Needed: the rear shell of a robot's screen head, 200 a year. Millimetres from the neck's axis at nod-axis height: x across, y rearward, z up.

- Front shells: seam at y=−18, 200 wide (swelling to 203 at z=−3), crown z=128.5, chin z=−39.3. Their rebate starts 1.1 inside the skin and reaches y=−20.8.
- Shapes that run on across the seam: ear tubes, 11.6 across at (x,z)=(±100.5,65); camera barrel, 33.5 at (71.5,116.5); a sensor housing, x −84 to −31, top z=133.7, with a low shoulder out to x=−89.
- Main plate inside: rear face y=−40.5, M3 nuts at (±84,4), (84,86), (−77,107).
- A 5 W computer sits behind that plate, centred on z=74; its warm air must get out.
- Neck: 42 across, enters from below. The head nods 20° down and 25° up about y=−10, z=0, round a neck shield 38 wide with a radius of 51 to the rear.
- Screws must be reached from behind.
- Plain tools, no hand finishing.

The plate that holds this shell lies more than 20 mm ahead of the seam. Four hollow posts therefore reach forward to it, and the screws sit at the bottom of 7 mm wells, out of sight but open to a long driver.

The shell is one ABS moulding with a 2.4 mm wall, and everything draws straight back. The wells, the vents and the neck's slot all open along that direction or lean with it, so the tool needs no side pieces and the surface comes out finished.

A 2.6 mm tongue enters the front shells' rebate and lines up the skins. The rear ends of ear tubes, camera barrel and sensor housing are moulded on with small blends, so these shapes don't break off at the seam.

The slot for the neck is 44 mm wide at its rear end and opens toward the seam, which clears the 42 mm neck through the whole nod. Eleven upright slots, 34 by 3 mm, let warm air out behind the computer.

The part in FreeCAD (millimetres):

```python
"""Tub. The back of the head."""

import math
import FreeCAD as App
import Part
from FreeCAD import Vector

WALL = 2.4
LAP_JOINT = 2.6
DRAFT, SHUT_DRAFT, SHUT_OFF = 0.6, 3, 2.2  # where no other is given; on the camera barrel's end; on the neck slot's sides, where the mould's halves meet
SEAM_Y = -18
HEAD_HALF, CROWN_Z, CHIN_Z = 100, 128.5, -39.3
HEAD = (HEAD_HALF, CROWN_Z, CHIN_Z, 14, 28)
CROWN_R, CHIN_R, JOWL, JOWL_RUN = 400, 350, 1.5, 20
TUB_ROWS = [(SEAM_Y, *HEAD), (-12, 99.75, 128.3, -39, 14.2, 28), (-4, 99.2, 127.9, -38.3, 14.5, 28), (10, 97.3, 126.6, -35.8, 16, 28), (23, 93.8, 124, -31, 18, 27),
            (34, 88.5, 119.3, -24, 19, 25), (43, 81.5, 111.5, -14.5, 19, 22), (48.5, 72, 101.5, -4, 17, 19), (51, 60, 90, 8, 14, 15)]
EAR_BLEND = 2
BARREL_BLEND = 0.7
HOUSING_BLEND = 1
BROW_Y = -69.5
BROW_RIM = 2.2
WINDOW_X, WINDOW_Z = (-89.5, 52), (97.5, 121)
WINDOW_TAB = (-81.5, -33.5, 131)  # left, right and top of its raised end
CREST_REAR, CREST_SLOPE = -11, 30  # the raised end runs back over the crown
CAMERA_AT = (71.5, 116.5)
BARREL_D = 33.5
HOOD_REAR = -12
EAR_X, EAR_Z, EAR_D, EAR_Y = 100.5, 65, 11.6, (-62.5, 0)
NECK_SLOT = (22, -52, 45)  # half width, front and rear end
CLEAR_M3 = 3.4
CHASSIS_Y = -42
CHASSIS_T = 1.5
CHASSIS_BACK = CHASSIS_Y + CHASSIS_T
TUB_SCREWS = [(84, 4), (-84, 4), (84, 86), (-77, 107)]


def rise(run, angle):
    return run * math.tan(math.radians(angle))


def both(*points):
    """Each point and its twin on the left."""
    return [(s * p[0], *p[1:]) for p in points for s in (1, -1)]


def about(middle, width):
    return middle - width / 2, middle + width / 2


def rounds(points, d, start, end):
    """Round bosses, or holes, along y from start to end."""
    return Part.makeCompound([Part.makeCylinder(d / 2, end - start, Vector(x, start, z), Vector(0, 1, 0)) for x, z in points])


def cones(points, d, tip, root, draft=DRAFT):
    """Moulded bosses, or cored holes, along y: d at the tip, growing toward the root."""
    length = abs(root - tip)
    return Part.makeCompound([Part.makeCone(d / 2, d / 2 + rise(length, draft), length, Vector(x, tip, z), Vector(0, root - tip, 0))
                              for x, z in points])


def rib(us, vs, tip, root, draft=DRAFT):
    """A moulded rib, or pocket, along y: us by vs at the tip, growing toward the root."""
    (u0, u1), (v0, v1) = us, vs
    ends = []
    for y, grow in ((tip, 0), (root, rise(abs(root - tip), draft))):
        corners = [(u0 - grow, v0 - grow), (u1 + grow, v0 - grow), (u1 + grow, v1 + grow), (u0 - grow, v1 + grow)]
        ends.append(Part.makePolygon([Vector(u, y, v) for u, v in corners + corners[:1]]))
    return Part.makeLoft(ends, True, True)


def prism(outline, y0, y1):
    """An outline seen from the front, from y0 back to y1."""
    return Part.Face(outline.translated(Vector(0, y0, 0))).extrude(Vector(0, y1 - y0, 0))


def flared(outline, grow, tip, root, draft=DRAFT):
    """A drafted prism along y: outline(grow) at the tip, growing toward the root."""
    ends = [outline(grow).translated(Vector(0, tip, 0)),
            outline(grow + rise(abs(root - tip), draft)).translated(Vector(0, root, 0))]
    return Part.makeLoft(ends, True, True)


def round_tip(fitting, tip, radius):
    """Rounds the edges that lie at the tip's y."""
    return fitting.makeFillet(radius, [e for e in fitting.Edges if abs(e.CenterOfMass.y - tip) < 0.01])


def blend_in(shell, fitting, radius, end=SEAM_Y):
    """Adds a fitting to a shell, and rounds the corner between them, but for where they end at that y."""
    whole = shell.fuse(fitting).removeSplitter()
    corner = []
    for e in whole.Edges:
        middle = e.discretize(3)[1]
        if abs(middle.y - end) < 0.01:
            continue
        point = Part.Vertex(middle)
        if point.distToShape(fitting)[0] < 0.01 and point.distToShape(shell)[0] < 0.01:
            corner.append(e)
    return whole.makeFillet(radius, corner)


def bend(x, z, radius, start, end):
    """Three points of an arc about (x, z), from one angle to another."""
    angles = [math.radians(a) for a in (start, (start + end) / 2, end)]
    return [Vector(x + radius * math.cos(a), 0, z + radius * math.sin(a)) for a in angles]


def joined(bends):
    """A closed outline of arcs, with straight lines between them."""
    edges = []
    for k, points in enumerate(bends):
        edges.append(Part.Arc(*points).toShape())
        following = bends[(k + 1) % len(bends)][0]
        if (following - points[2]).Length > 1e-6:
            edges.append(Part.makeLine(points[2], following))
    return Part.Wire(edges)


def arch(half, crest, radius, corner, inset):
    """An arched edge: its middle, and three points on its right corner. A negative radius hangs."""
    way, hub = math.copysign(1, radius), Vector(0, 0, crest - radius)
    centre = hub + Vector(half - corner, 0, way * math.sqrt((abs(radius) - corner) ** 2 - (half - corner) ** 2))
    out = (centre - hub).normalize()
    middle = (out + Vector(1, 0, 0)).normalize()
    return [Vector(0, 0, crest - way * inset), *(centre + v * (corner - inset) for v in (out, middle, Vector(1, 0, 0)))]


def arched_outline(upper, lower, jowl):
    """The outline between two arches; its sides swell out to the lower one over the jowl."""
    def twin(v):
        return Vector(-v.x, v.y, v.z)

    def arc(*points):
        return Part.Arc(*points).toShape()

    def swell(*poles):
        curve = Part.BezierCurve()
        curve.setPoles(list(poles))
        return curve.toShape()

    crown, u1, u2, u3 = upper
    chin, l1, l2, l3 = lower
    start = Vector(u3.x, 0, l3.z + jowl)
    poles = [start, start - Vector(0, 0, jowl / 2), l3 + Vector(0, 0, jowl / 2), l3]
    return Part.Wire([
        arc(twin(u1), crown, u1),
        arc(u1, u2, u3),
        Part.makeLine(u3, start),
        swell(*poles),
        arc(l3, l2, l1),
        arc(l1, chin, twin(l1)),
        arc(twin(l1), twin(l2), twin(l3)),
        swell(*[twin(p) for p in reversed(poles)]),
        Part.makeLine(twin(start), twin(u3)),
        arc(twin(u3), twin(u2), twin(u1)),
    ])


def head_outline(grow=0, sizes=HEAD):
    half, top, low, r_top, r_low = sizes
    return arched_outline(arch(half, top, CROWN_R, r_top, -grow), arch(half + JOWL, low, -CHIN_R, r_low, -grow), JOWL_RUN)


def window_outline(grow=0):
    (x0, x1), (z0, z1), (t0, t1, top) = WINDOW_X, WINDOW_Z, WINDOW_TAB
    r, middle = (z1 - z0) / 2, (z0 + z1) / 2
    corner, hollow = 1.8, 3.8  # radii of the raised end's corners, and of those at its foot
    lean = math.acos((x0 + r - t0 + hollow) / (r + hollow))
    foot_z = middle + (r + hollow) * math.sin(lean)
    lean = math.degrees(lean)
    return joined([
        bend(x1 - r, middle, r + grow, -90, 90),
        bend(t1 + hollow, z1 + hollow, hollow - grow, 270, 180),
        bend(t1 - corner, top - corner, corner + grow, 0, 90),
        bend(t0 + corner, top - corner, corner + grow, 90, 180),
        bend(t0 - hollow, foot_z, hollow - grow, 0, -lean),
        bend(x0 + r, middle, r + grow, 180 - lean, 270),
    ])


def tub_body(inset=0):
    sections = []
    for k, (y, *sizes) in enumerate(TUB_ROWS):
        before, after = TUB_ROWS[max(k - 1, 0)], TUB_ROWS[min(k + 1, len(TUB_ROWS) - 1)]
        lean = {0: 0, len(TUB_ROWS) - 1: math.pi / 2}.get(k, math.atan2(before[1] - after[1], after[0] - before[0]))
        ahead = LAP_JOINT + 1 if k == 0 and inset else 0
        outline = head_outline(-inset * math.cos(lean), sizes)
        sections.append(outline.translated(Vector(0, y - inset * math.sin(lean) - ahead, 0)))
    return Part.makeLoft(sections, True, False, False, 8)


def tub_fittings(inset=0):
    """The rear ends of the window's housing, the camera barrel and the ears."""
    ahead = SEAM_Y - (LAP_JOINT + 1) * bool(inset)

    crest = flared(window_outline, BROW_RIM + rise(SEAM_Y - BROW_Y, DRAFT) - inset - rise(20, 1), SEAM_Y + 20, ahead, draft=1)
    normal = Vector(0, 1, rise(1, CREST_SLOPE)).normalize()
    beyond = Part.makeBox(400, 100, 100, Vector(-200, -50, 0))
    beyond.Placement = App.Placement(Vector(0, CREST_REAR, WINDOW_TAB[2] + BROW_RIM) - normal * inset,
                                     App.Rotation(Vector(0, 0, 1), normal))
    crest = crest.cut(beyond)

    tip = HOOD_REAR - inset
    hood = cones([CAMERA_AT], BARREL_D - 2 * inset - 2 * rise(HOOD_REAR - SEAM_Y, SHUT_DRAFT), tip, ahead, draft=SHUT_DRAFT)
    hood = round_tip(hood, tip, 3 - inset)

    tip = EAR_Y[1] - inset
    d = EAR_D - 2 * inset - 2 * rise(EAR_Y[1] - SEAM_Y, 1)
    ears = cones(both((EAR_X, EAR_Z)), d, tip, ahead, draft=1)
    ears = round_tip(ears, tip, d / 2 - 0.6)
    if inset:
        for x, z in both((EAR_X - 3, EAR_Z)):
            ears = ears.fuse(rib(about(x, 6), about(z, 2 * (WALL - inset) + 4.4), EAR_Y[1] - 6, ahead))
    return [crest, hood, ears]


def neck_slot(end):
    """The opening under the head, from the seam to that end."""
    half = NECK_SLOT[0]
    mouth = SEAM_Y - 8
    wide = half + rise(end - mouth, SHUT_OFF)
    plan = [(half, end), (-half, end), (-wide, mouth), (wide, mouth), (half, end)]
    slot = Part.Face(Part.makePolygon([Vector(x, y, -80) for x, y in plan])).extrude(Vector(0, 0, 68))
    return slot.makeFillet(10, [e for e in slot.Edges if abs(e.CenterOfMass.y - end) < 1e-4 and e.BoundBox.ZLength > 1])


back = TUB_ROWS[-1][0]

# reach forward to the chassis
room = Part.makeBox(182, SEAM_Y - CHASSIS_BACK + 1, 120, Vector(-91, CHASSIS_BACK - 1, -5))
posts = cones(TUB_SCREWS, 10.2, CHASSIS_BACK, back, draft=1).common(tub_body(WALL - 0.4).fuse(room))

tub = tub_body()
for fitting, radius in zip(tub_fittings(), (HOUSING_BLEND, BARREL_BLEND, EAR_BLEND)):
    tub = blend_in(tub, fitting, radius)
tub = tub.fuse(prism(head_outline(-0.1 - WALL / 2), SEAM_Y - LAP_JOINT, SEAM_Y))  # tongue
for hollow in (tub_body(WALL), *tub_fittings(WALL), neck_slot(NECK_SLOT[2])):
    tub = tub.cut(hollow)
tub = tub.fuse(posts)
tub = tub.cut(rounds(TUB_SCREWS, CLEAR_M3 + 0.2, CHASSIS_BACK, CHASSIS_BACK + WALL))
tub = tub.cut(cones(TUB_SCREWS, 7, CHASSIS_BACK + WALL, back + 1, draft=1))  # screw wells

# the computer's warm air leaves here
vents = []
for k in range(11):
    x = (k - 5) * 7.5
    vent = joined([bend(x, 64 + 15.5, 1.5, 0, 180), bend(x, 64 - 15.5, 1.5, 180, 360)])
    vents.append(prism(vent, back - 1 - WALL, back + 1))
tub = tub.cut(Part.makeCompound(vents))

result = tub
Part.show(result)
```
